- Front cover on the handle of a small cordless grinder. It frames the push button, hides the works and shows four indicator lights.
- Datum: the button's centre on the handle's skin, which is a cone 39.1 mm across there.
- Recess in the handle: 43.3 × 13.3 mm, centred 11.5 below the datum, corners R6.15 at the foot and R4.65 at the top. It is 1.1 deep, including 0.1 for adhesive film. A window in its floor, 3.4 wide and 1.65 high, lies at the foot.
- Lights shine from behind, 7 above and 12, 19 and 26 below the datum. They should not show when off.
- Button: 10.5 mm across, moving 0.5 inward. Its foot lies against this part's back, with a 1.5 mm hole 15.6 below the datum, 0.8 long, opening into a pocket 2.7 across and 1 deep. This part must hold that foot.
- Wiped with a dry cloth; 100,000 a year.

Lights that vanish when off call for a dark, clear plastic, so the panel is moulded in smoke-tinted polycarbonate. It is 1 mm thick and follows the handle's cone on both faces, which leaves it flush over its film. The outline has 0.15 mm of play all round.

The button's hole is 10.8 mm across, again with 0.15 mm a side, and leaves 1.1 mm of panel at each flank.

One peg, 1.4 mm across, stands on the back, 15.6 mm below the button's centre. It passes through the foot's hole, and heat forms its end into a head 2.4 mm across and 0.6 high, sunk in the pocket. No loose fastener is needed, and button and panel go on as one unit.

The mould's gate laps under the foot of the panel. Its scar then lies in the handle's window, and the visible edge stays clean.

The part in FreeCAD (millimetres):

```python
"""Panel."""

import FreeCAD as App
import Part
from FreeCAD import Vector

PLAY = 0.15
WALL = 2
BASE_D = 40.5
BASE_H = 3.5
NECK_D, NECK_Z = 37, 116
PANEL_W, PANEL_L, PANEL_TOP_R, PANEL_FOOT_R, PANEL_Z = 13, 43, 4.5, 6, 36.5
BUTTON_D = 10.5
BUTTON_Z = 48
PANEL_T = 1
FLANGE_W = 10.8
SKIRT_H = 2.6
ARM_T = 1
ARM_L = 8
FOOT_L = 4.4
PEG_D, PEG_HEAD_D, PEG_HEAD_H = 1.4, 2.4, 0.6  # the panel's peg, staked in the button's foot
ARM_ROOT = FLANGE_W / 2 + ARM_L  # below the button's centre
PEG_Y = -ARM_ROOT - FOOT_L / 2


def handle_r(z):
    return (BASE_D + (NECK_D - BASE_D) * (z - BASE_H) / (NECK_Z - BASE_H)) / 2


def barrel(inset=0):
    """The handle's cone, so far under its skin, lying along Y with its face at the button on the origin."""
    low, high = BASE_H - BUTTON_Z, NECK_Z - BUTTON_Z
    return Part.makeCone(
        BASE_D / 2 - inset,
        NECK_D / 2 - inset,
        high - low,
        Vector(0, low, -handle_r(BUTTON_Z)),
        Vector(0, 1, 0),
    )


def upright_edges(shape, y):
    """The edges along Z at this y."""
    return [e for e in shape.Edges if e.BoundBox.ZLength > WALL and abs(e.CenterOfMass.y - y) < 1e-4]


def panel_blank():
    foot = PANEL_Z - BUTTON_Z - PANEL_L / 2
    blank = Part.makeBox(PANEL_W, PANEL_L, 4 * WALL, Vector(-PANEL_W / 2, foot, -2 * WALL))
    blank = blank.makeFillet(PANEL_FOOT_R, upright_edges(blank, foot))
    return blank.makeFillet(PANEL_TOP_R, upright_edges(blank, foot + PANEL_L))


staked = True

button_hole = Part.makeCylinder(BUTTON_D / 2 + PLAY, 4 * WALL, Vector(0, 0, -2 * WALL))
panel = panel_blank().common(barrel()).cut(barrel(PANEL_T)).cut(button_hole)

head = Vector(0, PEG_Y, ARM_T - SKIRT_H)
# peg for the button's foot
peg = Part.makeCylinder(PEG_D / 2, SKIRT_H - ARM_T - PANEL_T / 2, head)
# its head, or the length that becomes it
peg_head = Part.makeCylinder(
    (PEG_HEAD_D if staked else PEG_D) / 2,
    PEG_HEAD_H * (1 if staked else (PEG_HEAD_D / PEG_D) ** 2),
    head,
    Vector(0, 0, -1),
)

result = panel.fuse(peg).fuse(peg_head).removeSplitter()
Part.show(result)
```
